This plate joins a wafer dryer's bowl to its cradle and carries the door. u runs right and v up from the rotor's axis, in mm.

- Bowl ring: 316L, rim 290 diameter, at the centre.
- Cradle, behind: M6 at u ±122, v −195 and −147.
- Two hinge blocks, in front: M6 at u 142.5, v 163.7, 130.3, −174.3 and −207.7.
- Gas block, behind: 6 mm spigot through at (155.5, −191), M4 at u 172.5 and 182.5, same v.
- Two 22 mm push-buttons: u −155, v −159 and −212.
- Door switch: nose 17.4 × 11.4 at (−146, 83), M3 at v 70 and 96.
- M5 earth point: (140, −105).
- The shut door stands 1 mm in front.
- Cabinet walls at u −186 and 218 and a sill at v −245 must not be touched when the bowl shakes.
- Load: 4 kg door, half the 14 kg bowl, estimated: 108 N.
- Wiped with dilute peroxide. 200 a year.

The bowl's opening leaves little plate: on the left only 36 mm remains beside it. Flat 3 mm sheet would be limp there, so all four edges are bent back into flanges 22 mm deep. They stop 6 mm short of each corner, so the bends don't meet.

I use 304 sheet, laser-cut and folded. It can be TIG-welded to the 316L ring and stands peroxide. The laser cuts every opening in one setting, so hinges, buttons and switch keep their places relative to the bowl. The main hole is 290.3 mm, which centres the 290 mm rim for welding.

With the door 1 mm away, no screw head may stand in front. Cradle, gas block and switch are therefore held on studs clinched in flush. The hinge screws would find only three threads in 3 mm of sheet, so their 8.7 mm holes take clinch nuts from behind.

The plate measures 379 × 427 mm and clears the nearest cabinet wall by 5 mm. A spare 25 mm hole lies at (−155, 153).

CAD program (OpenSCAD, mm):

```openscad
// Face plate. Carries the hinges, the buttons and the door switch.

$fn = 96;

CLINCH_M6_HOLE = 8.7;
LASER_PLAY = 0.3;
DOOR_T = 19;
DOOR_RIGHT = 165;
DOOR_TOP = 173;
DOOR_BOTTOM = -217;
BLOCK_H = 52;
UPPER_BLOCK_V = DOOR_TOP - BLOCK_H / 2;
LOWER_BLOCK_V = DOOR_BOTTOM + BLOCK_H / 2;
HINGE_U = DOOR_RIGHT - DOOR_T / 2;
HINGE_SCREW_U = 142.5;
HINGE_SCREW_PITCH = 33.4;
HINGE_SCREW_AT = [for (v = [UPPER_BLOCK_V, LOWER_BLOCK_V], side = [1, -1]) [HINGE_SCREW_U, v + side * HINGE_SCREW_PITCH / 2]];
SEAL_BLOCK_STUD_X = [17, 27];
DOOR_SWITCH_AT = [-146, 83];
DOOR_SWITCH_NOSE = [18, 12];
DOOR_SWITCH_PITCH = 26;
BUTTON_U = -155;
STOP_V = -159;
START_V = -212;
BUTTON_THREAD = 22;
FACE_T = 3;
FACE_FLANGE = 22;
SEAL_PORT_HOLE = 6.6;
FACE_U = [-181, 198];
FACE_V = [-237, 190];
SPARE_HOLE = 25;
SPARE_HOLE_V = 153;
RIM_R = 145;
FACE_STUD_U = 122;
FACE_STUD_V = [-195, -147];
FACE_EARTH_AT = [140, -105];

eps = 0.01;

// A rectangle with its two upper corners rounded.
module outline(from, to, bottom, top, radius) {
    hull() {
        translate([from, bottom]) square([to - from, top - radius - bottom]);
        for (x = [from + radius, to - radius])
            translate([x, top - radius]) circle(radius);
    }
}

// The section of a sheet with a square bend down at each end; radius is that of the inside of the bend.
module folded(t, radius, from, to, flange) {
    difference() {
        outline(from, to, -flange, 0, radius + t);
        outline(from + t, to - t, -flange - eps, -t, radius);
    }
}

module holes(places, d) {
    for (p = places)
        translate([p[0], p[1], -FACE_T - eps]) cylinder(d = d, h = FACE_T + 2 * eps);
}

FACE_STUD_AT = [for (side = [-1, 1], v = FACE_STUD_V) [side * FACE_STUD_U, v]];
SEAL_STUD_AT = [for (x = SEAL_BLOCK_STUD_X) [HINGE_U + x, LOWER_BLOCK_V]];
SWITCH_STUD_AT = [for (side = [-1, 1]) [DOOR_SWITCH_AT[0], DOOR_SWITCH_AT[1] + side * DOOR_SWITCH_PITCH / 2]];

left = FACE_U[0];
right = FACE_U[1];
low = FACE_V[0];
high = FACE_V[1];
bend = 2 * FACE_T;

difference() {
    union() {
        translate([0, high - bend, 0]) rotate([90, 0, 0])
            linear_extrude(high - low - 2 * bend) folded(FACE_T, FACE_T, left, right, FACE_FLANGE);
        translate([left + bend, 0, 0]) rotate([90, 0, 90])
            linear_extrude(right - left - 2 * bend) folded(FACE_T, FACE_T, low, high, FACE_FLANGE);
    }
    holes([[0, 0]], 2 * RIM_R + LASER_PLAY, $fn = 360);
    holes(HINGE_SCREW_AT, CLINCH_M6_HOLE);
    holes([[HINGE_U, LOWER_BLOCK_V]], SEAL_PORT_HOLE);
    holes([[BUTTON_U, STOP_V], [BUTTON_U, START_V]], BUTTON_THREAD + LASER_PLAY);
    holes([[BUTTON_U, SPARE_HOLE_V]], SPARE_HOLE);
    holes(FACE_STUD_AT, 6);
    holes(SEAL_STUD_AT, 4);
    holes(SWITCH_STUD_AT, 3);
    holes([FACE_EARTH_AT], 5);
    translate([DOOR_SWITCH_AT[0], DOOR_SWITCH_AT[1], -FACE_T / 2])
        cube([DOOR_SWITCH_NOSE[0], DOOR_SWITCH_NOSE[1], FACE_T + 2 * eps], center = true);
}
```
